- One leg of the stand that holds a toy car's solar panel over its cross shaft. Datum: the shaft's axis; x rearward, y up, z outward from the car's middle.
- At the top it bolts against a plate whose face lies at z 2.25. The plate has a 2.5 mm locating hole at x 0, y 28 and a screw hole at x -5.5, y 34.5. A 3 mm screw with a 5.7 mm head enters from this side. The panel's table roofs the joint at y 40.8, and a gusset under it begins at x 3.8.
- At the bottom it rides on the turning shaft through an eyelet, 3.5 mm outside and 3.5 mm long, with its rim on z 28.5. A bearing rim on the gear case ends at z 23.6.
- Chassis frames swing up on both sides until they slope only 14 degrees. Their ends then lie on planes through the shaft's axis, 14 degrees from vertical. Their rails, in line with the leg, begin 14.5 mm from the axis; their lugs, at z 2.5 to 5.5, stand at least 1 mm behind these planes.
- Load: allow for 51 N at the eyelet, up or down.
- Yearly need: 100,000.

The leg stands 25 mm outside the plate, so 51 N bends the beam between them with about 1,260 N mm at its root. The beam is 5.8 mm wide and 5.2 mm high, with a channel below that leaves walls of 1.5 mm at its sides and 3.2 mm above it. Alone it would reach 78 MPa at the root, and ABS would break. A brace 1.8 mm thick rises from the beam to the top of the cheek, and brings the stress there down to about 14 MPa. The highest stress now lies 10.5 mm from the leg's middle, where the brace has run down to 2.6 mm: 536 N mm on a section modulus of 20.9 mm³ gives about 26 MPa. ABS yields at about 40 MPa, so the beam holds.

The cheek, 2.2 mm thick, lies flat on the plate. A 2.4 mm peg and the screw stop it from turning, and the screw's head sinks into a seat. At the foot, a boss reaches in to z 23.8, 0.2 mm short of the bearing rim, and gives the eyelet its full length. Three fine ribs hold the eyelet.

The model, in CadQuery:

```python
"""Left portal half."""

import math
import cadquery as cq

DRAFT, ROUND_DRAFT = 0.6, 1
LEAD_IN = 0.3
EYELET_D = 3.5
EYELET_RIM_T = 0.3
EYELET_SEAT, EYELET_CRUSH, EYELET_RIB_D = 3.56, 0.035, 0.5  # three fine ribs grip the eyelet, so that a thumb seats it with about 25 N
SCREW_D = 3
SCREW_CLEAR = 3.3
FRAME_X = 28.5
POST_X = 20
ARC_T = 4.5
PEG_D, PEG_L, PEG_Z = 2.4, 2, 28
ARC_SCREW = (-5.5, 34.5)
BEAM_Z, BEAM_TOP, BEAM_Y, BEAM_WALL = 24.5, 29.7, 2.9, 1.5
LEG_X, LEG_T, LEG_EYE_R, SHOULDER_R = FRAME_X, 3, 3.6, 2
LEG_BOSS_D, LEG_EDGE = 6, 0.8
CHEEK_T, CHEEK_TOP, CHEEK_R = 2.2, 40.6, 3.7
SCREW_SEAT_T = 1.3
BRACE_X, BRACE_T = 21, 1.8
HUB_L = 6.4
STACK_PLAY = 0.2
TRUNNION_X = POST_X + HUB_L / 2 + STACK_PLAY / 2
LEG_BOSS_X = TRUNNION_X + EYELET_RIM_T + STACK_PLAY


def polar(radius, degrees):
    return radius * math.cos(math.radians(degrees)), radius * math.sin(math.radians(degrees))


def drafted(x0, x1, y0, y1, z0, z1):
    """A prism that narrows from z0 to z1."""
    return (
        cq.Workplane("XY", origin=((x0 + x1) / 2, (y0 + y1) / 2, z0))
        .rect(x1 - x0, y1 - y0)
        .extrude(z1 - z0, taper=DRAFT)
    )


def boss(diameter, z0, z1):
    """A round post that narrows from z0 down to z1."""
    height = z0 - z1
    tip = diameter / 2 - height * math.tan(math.radians(ROUND_DRAFT))
    return cq.Workplane(obj=cq.Solid.makeCone(diameter / 2, tip, height, cq.Vector(0, 0, z0), cq.Vector(0, 0, -1)))


def eyelet_seat(z0, z1):
    """The room of an eyelet's seat along z, with its three crush ribs and a lead-in at z1."""
    ribs = (
        cq.Workplane("XY", origin=(0, 0, z0))
        .polarArray(EYELET_D / 2 - EYELET_CRUSH + EYELET_RIB_D / 2, 90, 360, 3)
        .circle(EYELET_RIB_D / 2)
        .extrude(z1 - z0)
    )
    mouth, depth = EYELET_SEAT / 2 + LEAD_IN, 1.5 * LEAD_IN
    lead_in = cq.Solid.makeCone(mouth, mouth - depth, depth, cq.Vector(0, 0, z1), cq.Vector(0, 0, -1))
    return (
        cq.Workplane("XY", origin=(0, 0, z0))
        .circle(EYELET_SEAT / 2)
        .extrude(z1 - z0)
        .cut(ribs)
        .union(cq.Workplane(obj=lead_in))
    )


inner, leg = ARC_T / 2, LEG_X - LEG_T
narrow = (LEG_X - inner) * math.tan(math.radians(DRAFT))

brace = (
    cq.Workplane("YZ")
    .polyline([(BEAM_TOP - 1, inner), (CHEEK_TOP, inner), (CHEEK_TOP, inner + CHEEK_T), (BEAM_TOP - 1, BRACE_X + 1)])
    .close()
    .extrude(BRACE_T, both=True)
    .intersect(drafted(-BRACE_T / 2, BRACE_T / 2, BEAM_Z, CHEEK_TOP + 1, inner, LEG_X))
)

upright = (
    cq.Workplane("XY", origin=(0, 0, leg))
    .moveTo(*polar(LEG_EYE_R, 178))
    .threePointArc((0, -LEG_EYE_R), polar(LEG_EYE_R, 2))
    .lineTo(BEAM_Y - narrow, BEAM_Z)
    .lineTo(narrow - BEAM_Y, BEAM_Z)
    .close()
    .extrude(LEG_T)
    .faces(">Z")
    .edges("not >Y")
    .fillet(LEG_EDGE)
)

beam = (
    cq.Workplane("YZ")
    .polyline([(BEAM_Z - 2, inner), (BEAM_TOP + narrow, inner), (BEAM_TOP, LEG_X), (BEAM_Z - 2, LEG_X)])
    .close()
    .extrude(BEAM_Y, both=True)
    .faces(">Z")
    .edges(">Y")
    .fillet(SHOULDER_R)
    .intersect(drafted(-BEAM_Y, BEAM_Y, 0, CHEEK_TOP, inner, LEG_X))
    .edges()
    .filter(lambda e: abs(e.Center().x) > 1 and e.Center().y > BEAM_Z and e.Center().z > inner + 1)
    .fillet(LEG_EDGE)
    .cut(drafted(-BEAM_Y - 1, BEAM_Y + 1, BEAM_Z - 4, BEAM_Z + narrow, inner, leg))
)

corner = polar(CHEEK_R, 225)
cheek = (
    cq.Workplane("XY", origin=(0, 0, inner))
    .moveTo(ARC_SCREW[0], BEAM_TOP - 1)
    .lineTo(BEAM_Y, BEAM_TOP - 1)
    .lineTo(BEAM_Y, CHEEK_TOP)
    .lineTo(ARC_SCREW[0] - CHEEK_R, CHEEK_TOP)
    .lineTo(ARC_SCREW[0] - CHEEK_R, ARC_SCREW[1])
    .threePointArc(
        (ARC_SCREW[0] + corner[0], ARC_SCREW[1] + corner[1]),
        (ARC_SCREW[0], ARC_SCREW[1] - CHEEK_R),
    )
    .close()
    .extrude(CHEEK_T)
)
tongue_y0 = PEG_Z - PEG_D / 2 - 0.3
tongue = (
    cq.Workplane("XY", origin=(0, (tongue_y0 + BEAM_TOP) / 2, inner))
    .rect(2 * BEAM_Y - 1, BEAM_TOP - tongue_y0)
    .extrude(CHEEK_T)
)

peg = (
    cq.Workplane("XY", origin=(0, PEG_Z, inner - PEG_L))
    .circle(PEG_D / 2)
    .extrude(PEG_L)
    .faces("<Z")
    .edges()
    .chamfer(LEAD_IN)
)

channel = drafted(BEAM_WALL - BEAM_Y, BEAM_Y - BEAM_WALL, BEAM_Z - 2, PEG_Z - PEG_D / 2, inner, leg)

screw_hole = cq.Workplane("XY", origin=(*ARC_SCREW, inner)).circle(SCREW_CLEAR / 2).extrude(CHEEK_T)
screw_seat = cq.Workplane("XY", origin=(*ARC_SCREW, inner + SCREW_SEAT_T)).circle(SCREW_D).extrude(CHEEK_T)

result = (
    beam.union(upright)
    .union(boss(LEG_BOSS_D, leg + 0.5, LEG_BOSS_X))
    .union(cheek.union(tongue))
    .union(brace)
    .cut(channel)
    .union(peg)
    .cut(eyelet_seat(LEG_BOSS_X, LEG_X))
    .cut(screw_hole)
    .cut(screw_seat)
)
```
